A drone's frame is two 3 mm plates bolted together with a gap between them. This part keeps the gap at six of the bolts and stops the folding arms there.

Requirements, with the lower plate's inner face as datum:
- The upper plate's inner face lies at 46 mm.
- An M5 bolt passes through both plates and the part, in 5.5 mm plate holes, and clamps with about 5 kN.
- At four places a rubber sleeve, 11.5 mm bore and 40 mm long, must stay on the part by its own grip. An arm presses it at mid-height with up to 290 N.
- At the other two places a folded arm's metal lug comes to rest directly against the part.
- It lives outdoors, with rain and fertiliser.
- 3,000 are needed a year.

The part is a spacer first, so its length is the gap: 46 mm. I turn it from 12 mm 6061-T6 bar and drill it 5.5 mm through. Bright bar needs no cut on the outside, which suits 3,000 a year.

The diameter comes from the rubber sleeve. 12 mm stretches its 11.5 mm bore by 4 %, enough to hold it without glue.

Clamping puts 5 kN on about 65 mm² of end face, or 77 MPa, well under the alloy's yield. An arm's 290 N at mid-height bends the post with at most 290 × 46 / 4 = 3.3 N m. On a section modulus of 162 mm³ that is 20 MPa.

Both ends have small chamfers inside and out. They let the bolt and the sleeve start easily, and the post can go in either way up. Anodising protects it from fertiliser.

CAD program (OpenSCAD, mm):

```openscad
// Frame post.

$fn = 96;

clear_5 = 5.5;  // clearance hole, ISO 273
frame_gap = 46;
post_d = 12;
post_profile = [
    [clear_5 / 2, 0.5],
    [clear_5 / 2 + 0.5, 0],
    [post_d / 2 - 0.4, 0],
    [post_d / 2, 0.4]
];
profile = concat(
    post_profile,
    [for (i = [len(post_profile) - 1 : -1 : 0])
        [post_profile[i][0], frame_gap - post_profile[i][1]]]
);

rotate_extrude()
    polygon(profile);
```
